Design the 25 L tank for a crop spraying drone. Origin on the floor at the aircraft's middle; y points to the rear.

- It hangs on four M5 bolts at x = ±196, y = ±84, from brackets at z = 316; hoops clamp on top at z = 342. A 2 g landing puts 180 N on each.
- A battery, 174 wide and 238 long, lies on it centred at y = -11, and is drawn out rearward. Its tray stands at z = 392 on M4 screws at x = ±70, y = -105 and 75; the tray has slots. A strap, 25 wide and 1.2 thick, goes round the battery and under the tray at y = -11.
- A welded filler neck with a 95.7 mm spigot sits at (0, -208, 404), tilted 8 degrees forward.
- A 25 mm outlet is at (0, 20, 165).
- M4 screws hold a pump at (±43, -202, 266), a height radar at (39, 180, 165) and (-39, 140, 165), and a level sensor at (22, 110, 165). Pump and radar have round 4.5 mm holes.
- Contents: pesticide and fertiliser. 500 a year, no large steel moulds.

HDPE stands up to the contents, and rotational moulding makes a closed 25 L shape in a cheap mould. It is parted at the belt, with a 3 mm wall and sides that lean in both ways to release. The price is loose tolerance, and much of the design deals with that.

- **Lugs:** the holes are 12 mm, for 8 mm steel sleeves round the bolts. The 2 mm all round takes up uneven shrinkage over 392 mm, and the steel takes the bolt's force.
- **Screws:** they go into brass inserts in closed bosses, so nothing can leak. The tray's slots accept moulded holes. Pump and radar need a true pitch, so their holes are moulded undersize at 4 mm and drilled to 5 mm in a jig after a day's shrinking.

The top forms a saddle, so the battery sits low and slides out over the falling rear. The filler stands on its own tower at the front, clear of the battery. The bottom is the lowest flat area, with the outlet in it.

The model, in FreeCAD:

```python
"""Tank."""

import math

import FreeCAD as App
import Part
from FreeCAD import Vector

LEG_Y = 84
TANK_WALL, TANK_ROUND, TANK_EDGE, BELT_Z = 3, 14, 6, 326
TANK_TOP, TANK_FALL, TANK_BOTTOM = (-150, 431), 6, 165
TANK_BELT = [((0, -222), 32, 44), ((62, -222), 30, 44), ((146, -180), 27, 33), ((172, -120), 25, 17), ((172, 145), 42, 17), ((115, 238), 48, 17), ((0, 238), 0, 0)]
TANK_CHIN = (-130, 206, 26)  # a flatter facet leads from the front down to the bottom: y, z, slope
TANK_SHOULDER = (110, 405, 23)  # the top falls away behind the battery: y, z, slope
FILLER_AT, FILLER_TILT = (0, -208, 404), 8  # the pad that carries the neck
TOWER_HALF, TOWER_KNEE, TOWER_FOOT, TOWER_UNDER = 69, 318, 266, 42
SADDLE_Z, SADDLE_HALF, SADDLE_FRONT, SADDLE_SLOPE = 390, 96, -134, 42
TRAY_RISE = 2  # the tray stands on four low bosses, so that the strap passes under it
LUG_X, LUG_W, LUG_FLARE, LUG_Z, LUG_BOLT, LUG_HOLE = 212, 30, 50, (316, 342), 196, 12
OUTLET_Y = 20
OUTLET_BORE = 25
FILLER_BORE = 96
INSERT_D, INSERT_L = 5, 6  # M4 brass inserts in closed bosses
INSERT_CORE, PILOT_CORE = (INSERT_D, INSERT_L + 2), (4, INSERT_L + 3)  # their holes as moulded, to size or to be drilled out: diameter, depth
TRAY_X, TRAY_FRONT, TRAY_REAR = 70, -105, 75
TRAY_SCREWS = [(x, y) for x in (-TRAY_X, TRAY_X) for y in (TRAY_FRONT, TRAY_REAR)]
PUMP_Y, PUMP_SCREW = -208, 43
PUMP_SCREW_Y = 6
GROUND_RADAR_Y, GROUND_RADAR_EARS = 160, [(39, 20), (-39, -20)]  # under the tank, midway between the skids, with nothing in its beam
LEVEL_SCREW = (22, 110)


def sin(a):
    return math.sin(math.radians(a))


def cos(a):
    return math.cos(math.radians(a))


def tan(a):
    return math.tan(math.radians(a))


def aim(shape, at, way):
    """A shape moved to a point, with its z along a way."""
    place = App.Placement(Vector(*at), App.Rotation(Vector(0, 0, 1), Vector(*way)))
    return shape.transformed(place.toMatrix())


def outline(corners):
    """A wire through corners (x, y) or (x, y, radius), anticlockwise."""
    stops, edges = [], []
    for k, corner in enumerate(corners):
        here = Vector(*corner[:2])
        radius = corner[2] if len(corner) > 2 else 0
        back, on = ((Vector(*corners[i % len(corners)][:2]) - here).normalize() for i in (k - 1, k + 1))
        if radius:
            half = math.degrees(back.getAngle(on)) / 2
            reach = radius / tan(half)
            stops.append((here + back * reach, here + (back + on).normalize() * (radius / sin(half) - radius), here + on * reach))
        else:
            stops.append((here, None, here))
    for (a, middle, b), (c, _, _) in zip(stops, stops[1:] + stops[:1]):
        if middle is not None:
            edges.append(Part.Arc(a, middle, b).toShape())
        if (c - b).Length > 1e-6:
            edges.append(Part.LineSegment(b, c).toShape())
    return Part.Wire(edges)


def spun(profile):
    """A profile of (radius, z) revolved about z."""
    face = Part.Face(outline(profile)).rotated(Vector(0, 0, 0), Vector(1, 0, 0), 90)
    return face.revolve(Vector(0, 0, 0), Vector(0, 0, 1), 360)


def hole(at, way, d, depth):
    """The room that a drilled hole takes, with the drill's point beyond."""
    r = d / 2
    return aim(spun([(0, 0), (r, 0), (r, depth), (0, depth + r / tan(59))]), at, way)


def behind(shape, at, normal):
    """The part of a shape behind a facet."""
    return shape.cut(Part.makeCylinder(3000, 3000, at, normal)).Solids[0]


def faceted(facets, grow):
    """The block behind all facets (point, outward normal), grown with round edges."""
    block = Part.makeBox(1200, 1200, 1200, Vector(-600, -600, -300))
    for at, normal in facets:
        block = behind(block, at, normal)
    return block.makeOffsetShape(grow, 0.0001, True)


def leaning(at, azimuth, rise, back=0):
    """A facet through a point, or so far behind it, whose normal has that azimuth and rises by that angle."""
    normal = Vector(cos(azimuth) * cos(rise), sin(azimuth) * cos(rise), sin(rise))
    return Vector(*at) - normal * back, normal


CORED_INSERTS = [*(((x, y, SADDLE_Z + TRAY_RISE), (0, 0, -1)) for x, y in TRAY_SCREWS), ((*LEVEL_SCREW, TANK_BOTTOM), (0, 0, 1))]
DRILLED_INSERTS = [*(((x, PUMP_Y + PUMP_SCREW_Y, TOWER_FOOT), (0, 0, 1)) for x in (-PUMP_SCREW, PUMP_SCREW)), *(((x, GROUND_RADAR_Y + y, TANK_BOTTOM), (0, 0, 1)) for x, y in GROUND_RADAR_EARS)]
INSERT_HOLES = [hole(at, way, INSERT_D, INSERT_L + 1) for at, way in DRILLED_INSERTS]


def tank_body(wall=0.0):
    """The tank as a solid, or the room inside it."""
    r = TANK_ROUND
    hull = [leaning((0, *TANK_TOP), 90, 90 - TANK_FALL, r), leaning(FILLER_AT, -90, 90 - FILLER_TILT, r), leaning((0, 0, TANK_BOTTOM), 0, -90, r),
            leaning((0, *TANK_CHIN[:2]), -90, TANK_CHIN[2] - 90, r), leaning((0, *TANK_SHOULDER[:2]), 90, 90 - TANK_SHOULDER[2], r)]
    for (a, above, below), (b, _, _) in zip(TANK_BELT, TANK_BELT[1:]):
        azimuth = math.degrees(math.atan2(a[0] - b[0], b[1] - a[1]))
        for side in (1, -1) if a[1] != b[1] else (1,):
            hull += [leaning((side * a[0], a[1], BELT_Z), azimuth if side > 0 else 180 - azimuth, rise) for rise in (above, -below)]
    e = TANK_EDGE
    saddle = [leaning((0, 0, SADDLE_Z), 0, -90, 6), leaning((0, SADDLE_FRONT, SADDLE_Z), -90, -4, 6),
              *(leaning((side * SADDLE_HALF, 0, SADDLE_Z), 90 - side * 90, -SADDLE_SLOPE, 6) for side in (1, -1))]

    # the filler tower stands out of the front slope
    tower = []
    for z in (TOWER_FOOT + wall, BELT_Z, 440):
        by = wall + abs(z - BELT_Z) * tan(1.5)
        x, front, rear = TOWER_HALF - by, FILLER_AT[1] - TOWER_HALF + by, SADDLE_FRONT - 12 - by
        corners = [(-x, front, TOWER_HALF - 8 - by), (x, front, TOWER_HALF - 8 - by), (x, rear, 10 - by), (-x, rear, 10 - by)]
        tower.append(outline(corners).translated(Vector(0, 0, z)))
    nose = Part.makeLoft(tower, True, True)
    nose = behind(nose, *leaning(FILLER_AT, -90, 90 - FILLER_TILT, wall))
    nose = behind(nose, *leaning((0, FILLER_AT[1] - TOWER_HALF, TOWER_KNEE), -90, -TOWER_UNDER, wall))
    nose = nose.makeFillet(e - wall, [edge for face in nose.Faces if abs(face.normalAt(*face.ParameterRange[::2]).z) > 0.5 for edge in face.Edges])

    shell, seat = faceted(hull, r - wall), faceted(saddle, 6 + wall)
    tank = shell.cut(seat).Solids[0]
    rim = []
    for edge in tank.Edges:
        middle = Part.Vertex(edge.valueAt((edge.FirstParameter + edge.LastParameter) / 2))
        if all(solid.Shells[0].distToShape(middle)[0] < 0.01 for solid in (shell, seat)):
            rim.append(edge)
    tank = tank.makeFillet(e - wall, rim)

    added = [nose]
    for side in (1, -1):  # lugs, flared into the belt
        for y in (-LEG_Y, LEG_Y):
            lug = [leaning((0, 0, LUG_Z[0]), 0, -90, e), leaning((0, 0, LUG_Z[1]), 0, 90, e), leaning((side * (LUG_X - 55), 0, 0), 90 + 90 * side, 0, e)]
            for rise in (2, -2):
                lug += [leaning((side * LUG_X, y + k * LUG_W / 2, BELT_Z), 90 - side * (90 - k * LUG_FLARE), rise, e) for k in (-1, 0, 1)]
            added.append(faceted(lug, e - wall))
    for x, y in TRAY_SCREWS:
        boss = spun([(0, -1), (22 - wall / 3, -1), (13 - wall / 3, TRAY_RISE, 6), (0, TRAY_RISE)])
        added.append(boss.translated(Vector(x, y, SADDLE_Z - wall)))
    tank = tank.multiFuse(added).removeSplitter()

    blend, bore, low, high = 1 + wall / 3, LUG_HOLE / 2 + wall, LUG_Z[0] + wall, LUG_Z[1] - wall  # sleeves for the bolts, and closed bosses for the inserts
    sleeve = spun([(0, low - 1), (bore + blend, low - 1), (bore + blend, low), (bore, low, blend), (bore, high, blend), (bore + blend, high), (bore + blend, high + 1), (0, high + 1)])
    removed = [sleeve.translated(Vector(x, y, 0)) for x in (-LUG_BOLT, LUG_BOLT) for y in (-LEG_Y, LEG_Y)]
    for places, (d, depth) in ((CORED_INSERTS, INSERT_CORE), (DRILLED_INSERTS, PILOT_CORE)):
        r, deep, foot = d / 2 + wall, depth + wall, 0.6 * wall
        boss = spun([(0, -1), (r + foot + 0.1, -1), (r + foot + 0.1, wall), (r, wall, foot), (r, deep, 1.45 * wall), (0, deep)])
        removed += [aim(boss, at, way) for at, way in places]
    return tank.cut(removed).removeSplitter()


tank = tank_body().cut(tank_body(TANK_WALL))
filler, normal = leaning(FILLER_AT, -90, 90 - FILLER_TILT, -1)
tank = tank.cut(Part.makeCylinder(FILLER_BORE / 2, TANK_WALL + 3, filler, normal * -1))
tank = tank.cut(Part.makeCylinder(OUTLET_BORE / 2, TANK_WALL + 2, Vector(0, OUTLET_Y, TANK_BOTTOM)))
tank = tank.cut(INSERT_HOLES)

result = tank
Part.show(result)
```
